- Closes the bottom of a patient lift's column and holds the lower end of its thin cover.
- Datum: the axis of an upright guard tube, and the level of the mast's lower end.
- Guard tube: 35 mm square, passes through and is held here. The lift's rail runs inside it.
- Steel mast: 68 mm wide and 10 mm thick, its front face 31 mm behind the axis. It stands on this part and carries it.
- Cover: 0.8 mm stainless; inside it reaches 80.2 mm ahead, 74.2 mm behind and 67.2 mm to each side, with corner radii of 32.2 mm in front and 14.2 mm behind. Its lower edge is 28 mm below the datum.
- Cover screws: M4, each side, 21 mm ahead and 29 mm behind the axis, 14 mm below the datum.
- Loads: knocks and hands only. 20 a year.

With only knocks to bear, this can be one piece of 2 mm S235: laser-cut, folded, welded to the mast and powder-coated with it.

The plate follows the cover's inside with a 1 mm gap, so the cover slips over it even after coating. On each side a tab 74 mm wide folds down 22 mm, its outer face on the cover's inner face. The thin sheet is then backed where its screws pull. Each tab has two 5.4 mm holes for pressed-in M4 nuts, since 2 mm of steel is too thin for a good thread.

Reliefs 4 mm wide beside each tab let it fold without tearing the plate's edge. The bends are 2 mm inside.

The opening for the guard tube is 35.4 mm square, 0.2 mm clear on each side: loose enough to slide the tube up from below, close enough to weld.

The model, in CadQuery:

```python
"""Column foot."""

import cadquery as cq

SIDES = (-1, 1)  # left, right
CLINCH_HOLE = 5.4
BRACKET_Z = 290
COVER_FRONT, COVER_REAR, COVER_HALF, COVER_R, COVER_REAR_R, COVER_T = -525, -369, 68, 33, 15, 0.8
FOOT_T, FOOT_SCREW_X, FOOT_SCREW_Z = 2, (-465, -415), 276
RAIL_X = -444
GUARD = 35
GUARD_PLAY = 0.4


def column_plan(grow, thickness):
    """A plate to the plan of the column cover's outside, grown or shrunk, with its top at z = 0."""
    front, rear, half = COVER_FRONT - grow, COVER_REAR + grow, COVER_HALF + grow
    return (
        cq.Workplane("XY", origin=(front, 0, -thickness))
        .box(rear - front, 2 * half, thickness, centered=(False, True, False))
        .edges("|Z and <X").fillet(COVER_R + grow)
        .edges("|Z and >X").fillet(COVER_REAR_R + grow)
    )


def make_column_foot():
    """Closes the column below. Origin in its top face, 444 behind the guard tube's axis; x runs rearward."""
    half, drop, r = COVER_HALF - COVER_T, FOOT_SCREW_Z - 8 - BRACKET_Z, 2 * FOOT_T
    tab, mouth = (FOOT_SCREW_X[0] - 12, FOOT_SCREW_X[1] + 12), (GUARD + GUARD_PLAY) / 2
    length = tab[1] - tab[0]

    # reliefs beside the tabs
    relief_in = half - r - 2
    reliefs = (
        cq.Workplane("XY")
        .pushPoints([((tab[0] + tab[1]) / 2, s * (relief_in + COVER_HALF) / 2) for s in SIDES])
        .rect(length + 8, COVER_HALF - relief_in)
        .extrude(-FOOT_T)
    )
    plate = column_plan(-COVER_T - 1, FOOT_T).cut(reliefs)

    # The folded sheet with its two tabs
    base = cq.Workplane("XY", origin=(tab[0], 0, drop))
    inside = (
        base.box(length, 2 * (half - FOOT_T), -drop - FOOT_T, centered=(False, True, False))
        .edges("|X and >Z").fillet(r - FOOT_T)
    )
    tabs = (
        base.box(length, 2 * half, -drop, centered=(False, True, False))
        .edges("|X and >Z").fillet(r)
        .cut(inside)
    )

    opening = (
        cq.Workplane("XY", origin=(RAIL_X, 0, 0))
        .rect(2 * mouth, 2 * mouth)
        .extrude(-FOOT_T)
        .edges("|Z").fillet(2)
    )
    screw_holes = (
        cq.Workplane("XZ", origin=(0, half, 0))
        .pushPoints([(x, FOOT_SCREW_Z - BRACKET_Z) for x in FOOT_SCREW_X])
        .circle(CLINCH_HOLE / 2)
        .extrude(2 * half)
    )
    return plate.union(tabs).cut(opening).cut(screw_holes)


result = make_column_foot()
```
